- Locks a busbar adapter against lifting off its top bar. Datum: the pivot axis and the adapter's middle.
- Bar: upper edge 10.5 mm below the pivot, front face 5.6 mm in front of it; 12, 15, 20, 25 or 30 mm wide. Lift allowed: 1.5 mm, without one side rising alone.
- Pivots: a 6.3 mm pin at each side, through slots at x ±21.1 to ±25.4 that reach 19 mm forward.
- A hook foot fills x -8.5 to -19.5, up to 4 mm above the pivot.
- Spring: 5 mm across, at x 14, 5.7 mm below the pivot; it pushes rearward with 7 to 10 N and ends 5 mm behind the pivot.
- Release button: at x 23.25, 16.5 mm above the pivot. It meets the latch 4.5 mm in front of the pivot and pushes 5.2 mm rearward.
- Lifting load 76 N; button load 100 N.
- -25 to +55 °C, V0; 30,000 a year.

Five bar widths and one swing lead to a staircase. Each step is drawn level under its own bar, 1 mm below it and 1.8 mm in. The steps lie in front of the pivot, so a lift of the adapter draws them further in.

An arm at each side, 46.5 mm apart, stops the adapter from twisting off. The 76 N spreads over two faces of 1.8 x 3.6 mm, or 6 MPa. A yoke 3 mm thick joins the arms above the foot, and a finger of it reaches down to the spring.

The button's 5.2 mm on a 16.5 mm lever turns the latch about 18 degrees. The lowest step then clears a 30 mm bar by about 0.8 mm.

PA6-GF30 V0 keeps the long arms stiff. The two mould halves form the yoke and the room between the arms; slides form the steps and the 6.5 mm bores. Hubs 11 mm across leave 2.2 mm round each bore.

CAD program (build123d, mm):

```python
"""Latch. Rocker with a stepped arm at each side, so that the adapter can neither lift nor twist. The left arm mirrors the right.
Origin: the adapter's front, lower end and middle; y runs rearward to the bars, z up. The pivot axis lies at y 30.5, z 177."""

from build123d import *

CUT = Mode.SUBTRACT
DRAFT = 0.5
PLAY = 0.2
LENGTH = 200
DEPTH = 53
BACK = 24.5
FIRST_BAR = 166.5
LANE = 14
BAR_PLAY = 0.4
BAR_Y = BACK + BAR_PLAY
PIVOT_Y = 30.5
PIVOT_Z = 177
PIVOT_D = 6.5
SLOT_IN = 21.1
SLOT_OUT = 25.4
LATCH_X = (SLOT_IN + SLOT_OUT) / 2
LATCH_T = 3.6
ARM_Z = 193.5
STEPS = ((12, 0), (15, 4.4), (20, 8.2), (25, 11.5), (30, 14.3))  # bar width, and how far that bar holds the latch swung in
STEP_GAP, STEP_BITE = 1, 1.8  # below the bar, and in under it; the swing takes up to 0.4 of the gap
YOKE_Y, YOKE_T, YOKE_Z = 35.5, 3, (185, 196)  # joins the latch's two arms above the first foot
PUSHER_END = 26
SPRING_Z = 171.3
SPRING_D = 5
SPRING_PEG = 3.5
SPRING_END = (LANE, YOKE_Y, SPRING_Z)


def pull(sketch, way, mode=Mode.ADD, angle=DRAFT):
    """Extrudes a sketch by the vector way, with draft."""
    plane = Plane(sketch.faces()[0].center(), z_dir=way)
    with BuildPart() as prism:
        extrude(sketch, Vector(way).length, dir=plane.z_dir)
        if angle:
            draft(prism.faces().filter_by(plane, reverse=True), plane, angle)
    add(prism.part, mode=mode)


def block(xs, zs, y0, y1, mode=Mode.ADD, angle=DRAFT):
    """A pad or pocket that spans xs and zs at y0 and narrows toward y1."""
    with BuildSketch(Plane.XZ.offset(-y0)) as outline:
        with Locations((sum(xs) / 2, sum(zs) / 2)):
            Rectangle(abs(xs[1] - xs[0]), abs(zs[1] - zs[0]))
    pull(outline.sketch, (0, y1 - y0, 0), mode, angle)


def profile(points, x0, x1, mode=Mode.ADD, angle=0):
    """An outline of (y, z) points, extruded from x0 to x1."""
    with BuildSketch(Plane.YZ.offset(x0)) as outline:
        Polygon(*points, align=None)
    pull(outline.sketch, (x1 - x0, 0, 0), mode, angle)


def pins(places, way, d, mode=Mode.ADD, taper=0):
    """Round pegs or holes from each place, along the vector way."""
    with BuildSketch(*[Plane(place, z_dir=way) for place in places]) as circles:
        Circle(d / 2)
    extrude(circles.sketch, Vector(way).length, taper=taper, mode=mode)


def between_arms(mode=Mode.ADD):
    """The room between the latch's arms, drafted both ways from the yoke's front."""
    for y in (0, DEPTH):
        block((LATCH_T / 2 - LATCH_X, LATCH_X - LATCH_T / 2), (0, 2 * LENGTH), YOKE_Y, y, mode, -DRAFT)


pivot, inner, rear = Vector(PIVOT_Y, PIVOT_Z), LATCH_X - LATCH_T / 2, YOKE_Y + YOKE_T
# Each step lies level under its own bar, in front of the pivot: a lift draws it in
stairs = [pivot + (Vector(y, FIRST_BAR - width - STEP_GAP) - pivot).rotate(Axis.Z, swung)
          for width, swung in STEPS for y in (BAR_Y - PLAY, BAR_Y + STEP_BITE)]
with BuildPart() as latch:
    with BuildSketch(Plane.YZ.offset(inner)) as outline:
        Polygon((24.2, 167), (24.2, 158), *stairs, (38, 130.8), (30, 129.6), (25.8, 130), (17.5, 158), (15, 173), (26.7, 181),
                (28, 190), (27, ARM_Z), (29.8, ARM_Z), (rear, YOKE_Z[1] - 0.5), (rear, YOKE_Z[0] - 1), (35.5, 178), (32, 172), align=None)
    pull(outline.sketch, (LATCH_T, 0, 0))
    pins([(inner, PIVOT_Y, PIVOT_Z)], (LATCH_T, 0, 0), 11, taper=DRAFT)  # hub and release arm
    pins([(inner, PUSHER_END + 2, ARM_Z)], (LATCH_T, 0, 0), 4, taper=DRAFT)
    pins([(inner, PIVOT_Y, PIVOT_Z)], (LATCH_T, 0, 0), PIVOT_D, CUT)
    profile([(28.6, 142), (27.4, 131.4), (35.8, 131.8)], inner + LATCH_T, LATCH_X, CUT, DRAFT)
    mirror(about=Plane.YZ)
    between_arms(CUT)
    # Yoke, with a finger that the spring presses on
    block((-LATCH_X, LATCH_X), YOKE_Z, YOKE_Y, rear)
    block((LANE - SPRING_D / 2 - 0.3, LANE + SPRING_D / 2 + 0.3), (SPRING_Z - SPRING_D / 2, YOKE_Z[0] + 1), YOKE_Y, rear)
    pins([SPRING_END], (0, -2, 0), SPRING_PEG, taper=15)

result = latch.part
```
